Pushed by a finger, this stem opens and meters the air of a pipette controller. Distances run forward from the step where its head lands at rest.
- Bore: 3.000 to 3.010 mm, from 1.2 to 17.3. Behind it a 30° seat widens to 4.4 mm at 0, then a 6.2 mm recess. A cover comes to 6.2 mm behind the step.
- Travel: 5 mm backward. A spring pulls the stem forward with 3.75 N at rest.
- A 2 x 1 mm O-ring shuts the seat at rest and must not slide.
- Flow past the seat: finely metered at first, free from 3.2 mm of travel.
- A 1.3 mm pump port enters at 4.8 and stays connected to the seat.
- Vent slots end at 10.0 in one valve and 6.6 in the other. They shut after 0.6 and 4 mm.
- Trigger cap: 2.42 mm hole, its face at 22.8 at rest.
- 60,000 a year, one design for both valves.

One turned piece does four jobs along its length: guide, vent valve, needle and stopper. Free-cutting brass holds the 2.97 mm diameter to js7, ±0.005 mm, in one chucking. In the bore that leaves 0.025 to 0.045 mm, the gap that meters the air.

The O-ring sits in a 1.1 mm groove under a 5.4 mm head. The spring draws it into the seat, and it lifts clear when pushed. The head is 1 mm thick, so after 5 mm of travel it still clears the cover.

Ahead of the ring, the full diameter runs for 2.3 mm and then tapers down. The taper's thin end reaches the seat's throat at 3.2 mm, and the way is free.

The 2.1 mm waist leaves 3.6 mm² in the bore, more than the port's 1.3 mm². The front land ends at 10.6, which is 0.6 mm short of one vent's end and 4 mm short of the other's. A 2.5 mm shank presses into the cap.

The part in build123d (millimetres):

```python
"""Valve stem. Knurled shank, guide land, waist, needle and head. The spring draws the O-ring under the head into its seat; it lifts in the first
0.4 of travel and rubs nowhere. The needle's narrow gap then meters the air: 0.2 mL/s under 25 mbar, 1.4 at 2.2, free from 3.2.
Here z runs backward, and the step where the head lands at rest is at z = 11.8"""

from build123d import *

ADD = Mode.ADD
SHANK_D = 2.5
SHANK_L = 6
STEM_D, STEM_SHOULDER, STEM_HEAD, STEM_TAIL = 2.97, -11, 5.4, 12.8
WAIST_D, WAIST, NEEDLE_D, NEEDLE = 2.1, (1.2, 7), 2.92, (7.4, 8.4)  # the needle widens to the stem's size
SEAT_Z = 11.8
RING_ROOT = 2.1
RING_GROOVE = 1.1


def turned(profile, place=Location(), mode=ADD):
    """Revolves (diameter, height) points about the z axis of a place."""
    with BuildPart() as part:
        with BuildSketch(Plane.XZ):
            Polygon(*[(d / 2, z) for d, z in profile], align=None)
        revolve(axis=Axis.Z)
    add(place * part.part, mode=mode)


tip, groove = STEM_SHOULDER - SHANK_L, SEAT_Z - RING_GROOVE
with BuildPart() as stem:
    turned([(0, tip), (SHANK_D - 0.6, tip), (SHANK_D, tip + 0.3), (SHANK_D, STEM_SHOULDER), (STEM_D, STEM_SHOULDER), (STEM_D, WAIST[0]),
            (WAIST_D, WAIST[0]), (WAIST_D, WAIST[1]), (NEEDLE_D, NEEDLE[0]), (STEM_D, NEEDLE[1]), (STEM_D, groove), (RING_ROOT, groove),
            (RING_ROOT, SEAT_Z), (STEM_HEAD, SEAT_Z), (STEM_HEAD, STEM_TAIL), (0, STEM_TAIL)])

result = stem.part
```
